A walking toy rests at the front on one sliding foot, which this part provides. It hangs from a clamp ring round a drink can. Taking the tip of the ring's boss as datum, the boss is 5.6 mm across, projects 4.1 mm and takes a 2.3 x 6 mm screw from the front; the ring is 8 mm high, centred on the screw, and its body lies 4.1 to 7.4 mm behind the tip, while the floor is 24 mm below the screw. The foot must slide on hard floors, carry 19 N upward when a child leans on the can and 10 N pushed rearward at the floor, and never swing round its screw; 100,000 a year.

One screw can't stop a leg from turning, so I let the ring do it. A shelf passes 0.2 mm below the ring's underside and reaches back beneath it as a tongue. Any turn brings the shelf against the ring, and the 19 N goes up through socket and shelf into the ring, not into the screw alone.

The leg is ABS, moulded along the screw's axis, so socket, screw hole and skid need no slides. A 5.8 mm socket fits over the boss, with 1.3 mm under the screw head.

Below the shelf a 1.5 mm plate narrows from 10 to 3 mm, backed by a 1.6 mm web that is deepest at the top, where bending is greatest. With 10 N at the floor the stress is about 11 MPa. The foot ends in a round skid, 3.2 mm across, whose front edge is rounded so that it doesn't catch.

The model, in build123d:

```python
"""Short leg. z points forward from the tip of the ring's boss; y is up."""

import math
from build123d import *

LOWER_RING_Z = 24
SPINE_X = 42.5  # from the can's axis to the front face of the toy's back plate, which carries an equal ring
DRAFT = 1
PLAY, FIT = 0.1, 0.3  # one moulding tolerance, and the play on the diameter of pegs and seats
LEAD_IN = 0.3
SCREW_D = 2.3
SCREW_L = 6
SCREW_SEAT_T = SCREW_L - 2 * SCREW_D  # under a head, so that two diameters engage
CLEAR_D = 2.5
HEAD_BORE_D = 4.8
BOSS_D = 5.5
RING_H = 8
CROWN_TIP = SPINE_X - SCREW_SEAT_T
PEG_SHOULDER = 37.5
LEG_T = 1.5
SHORT_LEG_W, SKID_R, SKID_FLOOR, SKID_LEDGE = 8.6, 1.6, 1.3, 0.7
SKID_TONGUE = 1.4  # reaches under the ring, so that the short leg can't turn
SKID_SOCKET, SKID_BACK, SKID_SHELF = CROWN_TIP - PEG_SHOULDER, 6, RING_H / 2 + 2 * PLAY


def drafted(sketch, z0, z1, angle=DRAFT, mode=Mode.ADD):
    """Extrudes a sketch from z0, where it has its size, to z1; it narrows by the draft."""
    neutral = Plane((0, 0, z0), z_dir=(0, 0, z1 - z0))
    prisms = [Solid.extrude(Pos(0, 0, z0) * face, (0, 0, z1 - z0)) for face in sketch.faces()]
    add([p.draft([f for f in p.faces() if f.bounding_box().size.Z > 1e-3], neutral, angle) for p in prisms], mode=mode)


def posts(spots, d, z0, z1, angle=DRAFT, mode=Mode.ADD):
    """Round bosses, d across at z0."""
    with BuildSketch(mode=Mode.PRIVATE) as rounds:
        with Locations(*spots):
            Circle(d / 2)
    drafted(rounds.sketch, z0, z1, angle, mode)


def blocks(spans, z0, z1, angle=DRAFT, mode=Mode.ADD):
    """Walls and ribs over the spans (x0, x1, y0, y1) at z0."""
    with BuildSketch(mode=Mode.PRIVATE) as plan:
        for x0, x1, y0, y1 in spans:
            with Locations(((x0 + x1) / 2, (y0 + y1) / 2)):
                Rectangle(abs(x1 - x0), abs(y1 - y0))
    drafted(plan.sketch, z0, z1, angle, mode)


def holes(spots, d, mouth, floor, lead_in=LEAD_IN, angle=0.0):
    """Cored holes from the face at mouth to floor, with a chamfered lead-in, and draft if an angle is given."""
    r, depth = d / 2, abs(floor - mouth)
    with BuildSketch(Plane.XZ, mode=Mode.PRIVATE) as profile:
        Polygon((0, 0), (r + lead_in, 0), *([(r, lead_in)] if lead_in else []), (r - depth * math.tan(math.radians(angle)), depth), (0, depth), align=None)
    pin = Solid.revolve(profile.sketch.face(), 360, Axis.Z)
    add([Plane((x, y, mouth), z_dir=(0, 0, floor - mouth)) * pin for x, y in spots], mode=Mode.SUBTRACT)


def prism(plane, points, reach, mode=Mode.ADD):
    """A polygon on a plane, extruded to both sides."""
    with BuildSketch(plane, mode=Mode.PRIVATE) as profile:
        Polygon(*points, align=None)
    extrude(profile.sketch, reach, both=True, mode=mode)


half, front, under, tip = SHORT_LEG_W / 2, SKID_FLOOR + 1.2, -SKID_SHELF - LEG_T, SKID_R - LOWER_RING_Z
ledge = half + SKID_LEDGE
with BuildPart() as web:
    blocks([(-0.8, 0.8, tip, under + 0.5)], -SKID_BACK, front)
    prism(Plane.YZ, [(tip, -SKID_BACK), (under + 0.5, -SKID_BACK), (under + 0.5, front - 0.2), (under, front - 0.2), (tip, 2.5 - SKID_BACK)], 1, Mode.INTERSECT)
with BuildPart() as leg:
    with BuildSketch(mode=Mode.PRIVATE) as head:
        Circle(half)
        Rectangle(2 * half, -under, align=(Align.CENTER, Align.MAX))
    drafted(head.sketch, -SKID_SOCKET, front)
    blocks([(-ledge, ledge, under, -SKID_SHELF)], -SKID_SOCKET, front + SKID_LEDGE)
    with BuildSketch(Plane.XY.offset(-SKID_BACK - SKID_TONGUE)):
        with Locations((0, under)):
            Rectangle(2 * ledge, LEG_T, align=(Align.CENTER, Align.MIN))
    extrude(amount=SKID_BACK + SKID_TONGUE - SKID_SOCKET)
    with BuildSketch(Plane.XY.offset(-SKID_BACK)):
        Polygon((ledge, under), (-ledge, under), (-SKID_R + PLAY, tip), (SKID_R - PLAY, tip), align=None)
    extrude(amount=LEG_T)
    posts([(0, tip)], 2 * SKID_R, -SKID_BACK, 2.8 - SKID_BACK)
    fillet(leg.edges().filter_by(GeomType.CIRCLE).filter_by_position(Axis.Z, 2.7 - SKID_BACK, 2.9 - SKID_BACK), 1)
    add(web.part)
    posts([(0, 0)], BOSS_D + FIT, -SKID_SOCKET, 0, mode=Mode.SUBTRACT)
    posts([(0, 0)], HEAD_BORE_D + PLAY, front, SKID_FLOOR, mode=Mode.SUBTRACT)
    holes([(0, 0)], CLEAR_D, SKID_FLOOR, 0, 0)

result = leg.part
```
